An oval collar frames the soft thumb button on a soap-filled handle and ties it to the handle, airtight.

Datum: the flat top of the handle's boss, on the button's axis. The handle is copolyester. Its opening there is 32.5 × 23.7 mm, long side along the handle. Round the opening, an oval ridge stands 0.35 mm high on the flat, its crest 34.2 × 25.1 mm. The boss below the flat is an ellipsoid with half axes 25.2 × 15.1 × 16.3 mm, centred 7.95 mm down. Round the boss, the handle's surface follows a cylinder of 31 mm radius lying across it, axis 24.2 mm up and 1.5 mm to the rear.

The button's rim rests on a saddle of 38 mm radius, lowest 1.25 mm above the flat. Its outside follows an ellipsoid with half axes of 26.5 × 16.4 × 17.6 mm on the boss's centre.

The thumb may land on the collar with 30 N; 20 kPa of pressure lifts button and collar with 12 N. Wet, up to 70 °C. We need 500,000 a year.

An airtight joint to a copolyester handle is simplest as an ultrasonic weld, so the collar is injection-moulded copolyester, in black. Its underside is flat for that weld: the handle's ridge melts and lets the collar down by 0.35 mm. A 1.2 mm skirt drops over the boss with 0.1 mm of play to locate it. The skirt's lower edge follows the handle's 31 mm saddle.

The hole is 32.6 × 23.8 mm, in line with the handle's opening, and drafted by 1°. The top is cut to the 38 mm saddle. This leaves a ledge about 2 mm wide beside the hole, on which the button can be bonded.

The outside continues the button's ellipsoid, so the thumb finds no step. The price is thickness: 1.25 mm beside the hole, but about 5 mm at the ends, which may sink. The gate goes into the thick rear end to pack it. The front end is fed only through the thin sides, which freeze first, so it may still sink; if the first mouldings show it, that end needs a gate of its own.

CAD program (CadQuery, mm):

```python
"""Collar.

x runs along the handle to the rear and z up; the brief's datum lies at (-93.5, 0, 12.8).
The collar is drawn before welding, on the handle's ridge, 0.35 mm above its final place.
"""

from math import radians, tan
import cadquery as cq

DRAFT = 1
RIDGE_H = 0.35  # the handle's weld ridge, which melts
BUTTON_X = -93.5
SADDLE_X, SADDLE_Z, SADDLE_R = -92, 37, 31  # the collar's lower edge
SEAM_Z, SEAM_R = 14.4, 38  # its upper edge, a saddle too
CROWN, CROWN_Z, COLLAR_T, COLLAR_HOLE = (26.5, 16.4, 17.6), 5.2, 1.2, (16.3, 11.9)
LAND_Z = 12.8
COLLAR_Z = LAND_Z + RIDGE_H


def crown(inset=0):
    """The ellipsoid on which collar and dome lie."""
    a, b, c = (h - inset for h in CROWN)
    ball = cq.Workplane("XY").sphere(1).rotate((0, 0, 0), (0, 1, 0), 90)
    form = ball.val().transformGeometry(cq.Matrix([[a, 0, 0, 0], [0, b, 0, 0], [0, 0, c, 0]]))
    return cq.Workplane(obj=form).translate((BUTTON_X, 0, CROWN_Z))


def oval_post(half_axes, draft=-DRAFT):
    """An upright oval through the button, of that size at the seam; a negative draft narrows it upward."""
    a, b = half_axes
    d = SEAM_Z * tan(radians(draft))
    return (
        cq.Workplane("XY", origin=(BUTTON_X, 0, 0))
        .ellipse(a - d, b - d)
        .workplane(offset=2 * SEAM_Z)
        .ellipse(a + d, b + d)
        .loft()
    )


def roller(x, z, radius):
    """A cylinder that lies across the handle."""
    return cq.Workplane("XZ", origin=(x, 30, z)).circle(radius).extrude(60)


def socket():
    """The room under the collar's flat weld face."""
    foot = CROWN_Z + 0.5
    layer = cq.Workplane("XY", origin=(BUTTON_X, 0, foot)).rect(60, 40).extrude(COLLAR_Z - foot)
    return crown(COLLAR_T).intersect(layer)


def make_collar():
    return (
        crown()
        .intersect(roller(SADDLE_X, SADDLE_Z + RIDGE_H, SADDLE_R))
        .cut(roller(BUTTON_X, SEAM_Z + SEAM_R, SEAM_R))  # the ledge on which the dome is bonded
        .cut(socket())
        .cut(oval_post(COLLAR_HOLE))
    )


result = make_collar()
```
